- Closes the connector box behind a robot's base and carries every connection to the cabinet.
- Datum: the box's middle, and the floor. The milled rim is 266 wide near the foot and 260 near the top, from 8 to 186 mm high, and 22 mm broad, at the sides up to 25. Its outer corners are R34 below and R14 above. A 2 mm rubber gasket lies on it.
- Power socket: window 86 x 35, M4 screws at 103 x 32; 129 long over its open levers.
- Signal socket: window 65 x 35, M4 screws at 83 x 32.
- Both are 57 mm wide over their levers, and fingers need 20 mm between them.
- Battery hatch: 92 x 96, over a 70 x 78 opening, M4 screws at 81 x 60.
- One M16 air union and one M6 earth stud.
- The cables come through an 80 mm hole in the wall behind, 52 mm right of the middle and 114 high.
- Dust, and plugs pulled by untrained hands; 120 a year.

The sockets go on the right, at 52 mm, so that their cables reach the hole without a bend sideways. At heights of 57 and 137 mm their levers stand 80 - 57 = 23 mm apart. The hole begins at 114 - 40 = 74 mm, so the power cables rise on their way to it. The hatch takes the upper left and ends 3.5 mm short of the open power levers. Air union and earth stud sit below it.

The plate is flat S235, 4 mm thick. That gives an M4 thread more than five turns, so sockets and hatch need no nuts behind. The earth stud's M6 thread is tapped in the plate too.

Laser cutting makes outline, windows and holes in one pass and needs no tool, which suits 120 a year. The threads are then drilled and tapped in a jig, and tumbling breaks the edges.

Eight M10 screws round the rim press the gasket. Along it they stand 72 mm apart at top and foot, but up to 125 mm apart round the corners, where it is pressed least. Once they are tight, a 0.1 mm feeler must not enter at any corner.

The part in build123d (millimetres):

```python
"""Connector plate."""

import math
from typing import NamedTuple
from build123d import *

PITCH = {3: 0.5, 4: 0.7, 5: 0.8, 6: 1, 8: 1.25, 10: 1.5, 12: 1.75, 16: 2, 20: 2.5, 24: 3}
CLEARANCE = {3: 3.4, 4: 4.5, 5: 5.5, 6: 6.6, 8: 9, 10: 11, 12: 13.5, 16: 17.5, 20: 22}
UP = (0, 0, 1)
DOWN = (0, 0, -1)
FOOT_HEIGHT = 8
BOX_Y = 130
BOX_TOP = 186
BOX_CORNERS = (34, 14)
BOX_BOTTOM = FOOT_HEIGHT
BASE_GROMMET_AT = (52, 114)
BOX_MIDDLE = (BOX_BOTTOM + BOX_TOP) / 2
PANEL_SCREWS = [*[(y, z) for y in (-72, 0, 72) for z in (BOX_BOTTOM + 10, BOX_TOP - 10)], *[(s * (BOX_Y - 10), BOX_MIDDLE) for s in (-1, 1)]]


def outline(points):
    """A closed wire through (u, v); a third number rounds that corner."""
    corners, edges = [], []
    for before, here, after in zip([points[-1], *points], points, [*points[1:], points[0]]):
        p = Vector(*here[:2])
        if len(here) < 3 or not here[2]:
            corners.append((p, None, p))
            continue
        a, b = (Vector(*before[:2]) - p).normalized(), (Vector(*after[:2]) - p).normalized()
        half = math.acos(a.dot(b)) / 2
        run, rise = here[2] / math.tan(half), here[2] / math.sin(half) - here[2]
        corners.append((p + a * run, p + (a + b).normalized() * rise, p + b * run))
    for (start, crown, end), following in zip(corners, [*corners[1:], corners[0]]):
        if crown is not None:
            edges.append(Edge.make_three_point_arc(start, crown, end))
        if (following[0] - end).length > 1e-6:
            edges.append(Edge.make_line(end, following[0]))
    return Wire(edges)


def sketch(points, plane=Plane.XY):
    return Face(outline(points)).moved(plane.location)


def oblong(u0, v0, u1, v1, radius=0):
    return [(u0, v0, radius), (u1, v0, radius), (u1, v1, radius), (u0, v1, radius)]


def around(centre, pattern):
    return [(centre[0] + u, centre[1] + v) for u, v in pattern]


def centred(centre, size, radius):
    return oblong(centre[0] - size[0] / 2, centre[1] - size[1] / 2, centre[0] + size[0] / 2, centre[1] + size[1] / 2, radius)


def on_level(points, z):
    return [(x, y, z) for x, y in points]


def spun(profile, at=(0, 0, 0), axis=UP):
    """The profile (radius, height) turned about an axis."""
    with BuildPart() as part:
        revolve(sketch(profile, Plane.XZ), Axis.Z)
    return part.part.moved(Plane(at, z_dir=axis).location)


def cut(*shapes):
    add(list(shapes), mode=Mode.SUBTRACT)


class Holes(NamedTuple):
    """Drilled holes of one kind. A tapped one has d as its thread and depth as the thread's length."""

    name: str
    mouths: list
    along: tuple
    d: float
    depth: float
    tapped: bool = False
    through: bool = False
    sink: float = 0
    reamed: bool = False
    fine: float = 0  # the pitch, if it isn't the coarse one

    @property
    def pitch(self):
        return self.fine or PITCH[self.d]

    @property
    def drill(self):
        return round(self.d - self.pitch + 0.01, 1) if self.tapped else self.d

    @property
    def drilled(self):
        """The depth at the drill's full diameter."""
        return self.depth + (3 * self.pitch if self.tapped and not self.through else 0)


def hole_tools(kinds):
    tools = []
    for holes in kinds:
        r, core = holes.d / 2, holes.drill / 2
        mouth = [(holes.sink / 2, -1), (holes.sink / 2, 0), (r, holes.sink / 2 - r)] if holes.sink else [(r, -1)]
        step = [(core, holes.depth), (core, holes.drilled)] if holes.drilled > holes.depth else []
        end = [(0, holes.depth)] if holes.through else [(0, holes.drilled + 0.6 * core)]
        tool = spun([(0, -1), *mouth, (r, holes.depth), *step, *end])
        tools += [tool.moved(Plane(at, z_dir=holes.along).location) for at in holes.mouths]
    return tools


def drill(*kinds):
    cut(*hole_tools(kinds))


CORNERS = [(sx, sy) for sx in (-1, 1) for sy in (-1, 1)]


def box_outline(flare=0):
    (low, high), foot = BOX_CORNERS, BOX_Y + flare
    return [(-foot, BOX_BOTTOM, low), (foot, BOX_BOTTOM, low), (BOX_Y, BOX_TOP, high), (-BOX_Y, BOX_TOP, high)]


PANEL = 4
PANEL_OUTLINE = box_outline()
SOCKET_PITCH = 80
SOCKETS = [(BASE_GROMMET_AT[0], BOX_MIDDLE + s * SOCKET_PITCH / 2) for s in (-1, 1)]  # power below, signals above
SOCKET_WINDOWS = [(86, 35), (65, 35)]  # bulkhead housings of sizes 16B and 10B
SOCKET_SCREWS = [[(sx * pitch / 2, sy * 16) for sx, sy in CORNERS] for pitch in (103, 83)]
AIR_INLET, EARTH = (-84, 47), (-42, 47)
AIR_THREAD = 16
HATCH_AT = (-62, 115)
HATCH_WINDOW = (70, 78)
HATCH_SCREWS = [(sx * 40.5, sy * 30) for sx, sy in CORNERS]
PANEL_WINDOWS = [*[centred(at, window, 3) for at, window in zip(SOCKETS, SOCKET_WINDOWS)], centred(HATCH_AT, HATCH_WINDOW, 4)]
PANEL_THREADS = [
    Holes("sockets and hatch", on_level([*around(SOCKETS[0], SOCKET_SCREWS[0]), *around(SOCKETS[1], SOCKET_SCREWS[1]), *around(HATCH_AT, HATCH_SCREWS)], PANEL), DOWN, 4, PANEL, tapped=True, through=True),
    Holes("earth screw", on_level([EARTH], PANEL), DOWN, 6, PANEL, tapped=True, through=True),
]
PANEL_HOLES = [(CLEARANCE[10], PANEL_SCREWS), (AIR_THREAD + 0.4, [AIR_INLET])]
shape = PANEL_OUTLINE
thickness = PANEL
windows = PANEL_WINDOWS
holes = PANEL_HOLES
drilled = PANEL_THREADS

with BuildPart() as piece:
    extrude(sketch(shape), amount=thickness, dir=UP)
    for window in windows:
        extrude(sketch(window), amount=thickness, dir=UP, mode=Mode.SUBTRACT)
    for d, places in holes:
        with Locations(*places):
            Hole(d / 2)
    if drilled:
        drill(*drilled)

result = piece.part
```
